- Holds the fixed bed knife of an upright paper mill, between two steel plates 150 mm apart.
- Datum: the rotor's axis and mid-height; x right, y rearward, in mm. The knives' cutting radius is 160.
- Bed knife: 10 thick, between x = -5 and 5, from y = -160 back to -215. Slots for M10 at y = -193, heights 0 and ±50. It must be pushed rearward finely to a 0.15 gap.
- A clamp bar, 25 thick and 55 wide, lies on the knife's right face.
- The cut presses the knife to the left with 5 kN at y = -162.
- The left screen's flange seats at x = -30, with M8 screws at y = -183, heights ±25. Casing flanges seat at x = ±30, each with one M8 screw at y = -239, mid-height.
- The upper plate ends at y = -260, the lower one at -270.
- Paper dust, dry. One per machine, 150 a year.

The post must back the knife against 5 kN and still let it be adjusted. I mill it from C45 flat bar, 60 x 90 x 150 mm, and blacken it.

- **Seat:** a 35 x 60 mm step takes knife and clamp bar. The cut presses the knife into the 25 mm wall beside it, so the knife screws don't carry the force. At the wall's root, 5,000 x 62 over 150 x 25² / 6 gives 20 MPa.
- **Adjustment:** two M8 threads, 80 mm apart, run through the 30 mm behind the seat. Their screws push on the knife's back.
- **Ends:** each has two M10 threads and a tight 8 mm dowel. The dowel stands 14 mm from the line of the cut. Half the force on it gives 2,500 / 50 = 50 MPa in shear.
- **Flanks:** the sides are 60 mm apart and tapped M8 for screen and casing.
- **Clearance:** the inner face stays 4 mm outside the cutting circle.

CAD program (CadQuery, mm):

```python
"""Knife post."""

import math
import cadquery as cq

CHAMBER_H = 150
CUT_R = 160
KNIFE_T = 10
PACK_HALF = 30
POST_W = 90
POST_IN = CUT_R + 4
SEAT_W = 60
POST_OUT = POST_IN + POST_W
DOWELS, DOWEL_D, DOWEL_GRIP, DOWEL_DEPTH, POST_THREAD = [(-17.5, -176), (0, 196)], 8, 0.02, 16, 18  # the dowels are tight in the posts
POST_SCREWS = [(-17.5, -212), (17.5, -239), (0, 179), (0, 213)]
BED_BOLT_Y, BED_PITCH, SCREEN_BOLT_Y, SCREEN_PITCH, CASING_BOLT_Y, ADJUSTER_Z = -193, 50, 183, 50, -239, 40
SIDES = (-1, 1)
PITCH = {3: 0.5, 4: 0.7, 5: 0.8, 6: 1, 8: 1.25, 10: 1.5, 12: 1.75, 16: 2, 18: 1}
M8 = 8
M10 = 10


def tan(degrees):
    return math.tan(math.radians(degrees))


def at(origin, z_dir=(0, 0, 1)):
    """A place with its z along z_dir."""
    return cq.Plane(origin=origin, normal=z_dir).location


def span(x0, x1, y0, y1, z0, z1):
    return cq.Workplane("XY", origin=(x0, y0, z0)).box(x1 - x0, y1 - y0, z1 - z0, centered=False)


def turned(*profile):
    """A round piece from its (radius, z) profile."""
    return cq.Workplane("XZ").polyline(profile).close().revolve(360, (0, 0, 0), (0, 1, 0)).val()


def tap_drill(d):
    return round(d - PITCH[d], 1)


def blind_hole(d, depth, drill, drilled):
    """A hole under z = 0, tapped or reamed to d, that ends in the drill's point."""
    return turned((0, 0), (d / 2, 0), (d / 2, -depth), (drill / 2, -depth), (drill / 2, -drilled), (0, -drilled - drill / 2 * tan(20)))


def tapped_hole(d, depth):
    return blind_hole(d, depth, tap_drill(d), depth + 3 * PITCH[d])


def post_ends(places):
    return [at((*p, s * CHAMBER_H / 2), (0, 0, s)) for p in places for s in SIDES]


def crossways(y, pitch, count, d):
    """A column of holes along x, about the middle of the chamber."""
    return (
        cq.Workplane("YZ", origin=(0, y, 0))
        .rarray(1, pitch, 1, count)
        .circle(d / 2)
        .extrude(PACK_HALF, both=True)
    )


def mill_post(half, y, width, screws, dowel):
    """A post of bright flat bar; two screws and a dowel hold each end to its plate."""
    piece = span(-half, half, y, y + width, -CHAMBER_H / 2, CHAMBER_H / 2)
    for place in post_ends(screws):
        piece = piece.cut(tapped_hole(M10, POST_THREAD).moved(place))
    for place in post_ends([dowel]):
        piece = piece.cut(blind_hole(DOWEL_D - DOWEL_GRIP, DOWEL_DEPTH, DOWEL_D - 0.2, DOWEL_DEPTH + 2).moved(place))
    return piece


adjusters = (
    cq.Workplane("XZ", origin=(0, -POST_OUT, 0))
    .pushPoints([(0, s * ADJUSTER_Z) for s in SIDES])
    .circle(M8 / 2)
    .extrude(-(POST_W - SEAT_W))
)

piece = (
    mill_post(PACK_HALF, -POST_OUT, POST_W, POST_SCREWS[:2], DOWELS[0])
    .cut(span(-KNIFE_T / 2, PACK_HALF, -POST_IN - SEAT_W, 0, -CHAMBER_H, CHAMBER_H))  # seat of the bed knife and its clamp bar
    .cut(crossways(BED_BOLT_Y, BED_PITCH, 3, M10))
    .cut(crossways(-SCREEN_BOLT_Y, SCREEN_PITCH, 2, M8))
)
for s in SIDES:
    piece = piece.cut(tapped_hole(M8, POST_THREAD).moved(at((s * PACK_HALF, CASING_BOLT_Y, 0), (s, 0, 0))))

result = piece.cut(adjusters)
```
